Subject: top end of a stacker mast's fixed left post. It holds the upper guide roller of the sliding post inside.

x runs from the post's outer face toward the truck's middle, y rearward from its front, z up from the joint. The post below is a steel channel: web 14 thick, 116 deep, flanges 14 thick reaching to x 44.

The roller, 87.5 across, has its axis at y 34, z 115 and turns beside the web, its middle 20.5 mm off it. Its stub has a spigot 25 across and 5 long, a 44 mm shoulder and an M12 thread. The sliding post is already in place when the roller is fitted, so the roller must come in from above. It pushes forward with 11 kN. Nothing may stand out of the outer face.

An M12 guide plug at x 30, z 55 bears from the rear on the sliding post. A crane hook at y 50, z 40 lifts with 4 kN. 200 a year, plus mirror images.

The head continues the post, so it starts as 175 mm of the same S355 channel. Milling this short piece by itself avoids putting a whole post on the machine.

The roller reaches to y -10, past the post's front, so the front flange is milled away over the full length. A slot 25 wide and 5.5 deep, open at the top, lets the stub drop in and then holds it fore and aft: 11 kN on 25 x 5 mm is 88 MPa. An M12 countersunk screw from outside pulls the shoulder against the web and lies flush.

The joint below takes 11 kN x 115 mm = 1.27 kNm. Web and rear flange alone have 39,400 mm3 there, so 32 MPa. The lower edge is bevelled 12 mm at 45° from inside, leaving a 2 mm root, for a weld through the full thickness.

The rear flange is tapped M12 for the guide plug, and a 25 mm hole in the web takes the hook.

CAD program (build123d, mm):

```python
"""Left post head."""

from build123d import *

UP = (0, 0, 1)
RIGHT = (1, 0, 0)
BACK = (0, 1, 0)
BASED = (Align.CENTER, Align.CENTER, Align.MIN)
CLEAR = {3: 3.4, 4: 4.5, 5: 5.5, 6: 6.6, 8: 9, 10: 11, 12: 13.5}
POST_W, POST_D, POST_T = 44, 116, 14  # one channel for all four posts
OUTER_X = 400
OUTER_TOP = 1920
INNER_Y = -18
TRACK_Y = INNER_Y + POST_D / 2
POST_HEAD_Z, TOP_ROLLER_Z = 1745, 1860
WELD_BEVEL = 12  # single bevel of 45 degrees on a root face of 2, for a full-penetration weld
LIP_LAND = 6  # the roller's track is a lip welded to the sliding post, so far in front of its rear face, to leave room for a 5 mm fillet weld
TOP_ROLLER_Y = TRACK_Y - LIP_LAND
SPIGOT_D = 25
SPIGOT_L = 5
SLOT_DEPTH, TOP_SINK_D = SPIGOT_L + 0.5, 27.2  # the top roller's seat in the web
WEAR_PLUG_X = 370
WEAR_PLUG_Z = 1800
HOOK_D, HOOK_Y, HOOK_Z = 25, 50, 1785  # the truck is hoisted by a hook in each post


def outline(*corners, plane=Plane.XY):
    """A closed sketch through corners (u, v) or (u, v, radius)."""
    with BuildSketch(plane) as sketch:
        with BuildLine():
            Polyline(*[corner[:2] for corner in corners], close=True)
        make_face()
        for u, v, radius in (corner for corner in corners if len(corner) == 3):
            fillet(sketch.vertices().sort_by_distance((u, v, 0))[0], radius)
    return sketch.sketch


def facing(point, way):
    """A place whose z axis points that way: a screw's head, or a hole's mouth."""
    return Plane(origin=point, x_dir=BACK if way[0] else RIGHT, z_dir=way).location


def holes(d, points, plane=Plane.XY, depth=100):
    """Holes through the piece that is being built, square to plane."""
    with Locations(*[plane.location * Pos(*point) for point in points]):
        Cylinder(d / 2, 2 * depth, mode=Mode.SUBTRACT)


def slab(x, y, z, radius=0, mode=Mode.ADD):
    """A block between the limits x, y and z, its upright edges rounded."""
    with BuildSketch(Plane.XY.offset(min(z))) as plan:
        with Locations((sum(x) / 2, sum(y) / 2)):
            Rectangle(abs(x[1] - x[0]), abs(y[1] - y[0]))
        if radius:
            fillet(plan.vertices(), radius)
    extrude(plan.sketch, amount=abs(z[1] - z[0]), mode=mode)


def channel(side):
    """A post's section: the back of the web on x = 0, the flanges toward the middle."""
    return outline((0, 0), (0, POST_D), (-side * POST_W, POST_D), (-side * POST_W, POST_D - POST_T), (-side * POST_T, POST_D - POST_T),
                   (-side * POST_T, POST_T), (-side * POST_W, POST_T), (-side * POST_W, 0))


side = -1

length, roller = OUTER_TOP - POST_HEAD_Z, (TOP_ROLLER_Y, TOP_ROLLER_Z - POST_HEAD_Z)
web, flange = -side * POST_T, POST_D - POST_T
with BuildPart() as head:
    extrude(channel(side), amount=length, dir=UP)
    slab((-side * POST_T, -side * POST_W), (0, POST_T), (0, length), mode=Mode.SUBTRACT)
    extrude(outline((web, 0), (web + side * WELD_BEVEL, 0), (web, WELD_BEVEL), plane=Plane.XZ), amount=flange, dir=BACK, mode=Mode.SUBTRACT)
    extrude(outline((flange, 0), (flange + WELD_BEVEL, 0), (flange, WELD_BEVEL), plane=Plane.YZ.offset(web)), amount=POST_W, dir=(-side, 0, 0), mode=Mode.SUBTRACT)
    with Locations((web, flange)):
        Cone(WELD_BEVEL, 0, WELD_BEVEL, align=BASED, mode=Mode.SUBTRACT)
    with BuildSketch(Plane.YZ.offset(-side * POST_T)):
        with Locations((TOP_ROLLER_Y, length)):
            SlotCenterToCenter(2 * (OUTER_TOP - TOP_ROLLER_Z), SPIGOT_D, rotation=90)
    extrude(amount=SLOT_DEPTH, both=True, mode=Mode.SUBTRACT)
    with Locations(facing((0, *roller), (side, 0, 0))):
        CounterSinkHole(CLEAR[12] / 2, TOP_SINK_D / 2, POST_T, counter_sink_angle=90)
    holes(12, [(side * (WEAR_PLUG_X - OUTER_X), WEAR_PLUG_Z - POST_HEAD_Z)], Plane.XZ.offset(-POST_D), POST_T)
    holes(HOOK_D, [(HOOK_Y, HOOK_Z - POST_HEAD_Z)], Plane.YZ)

result = head.part
```
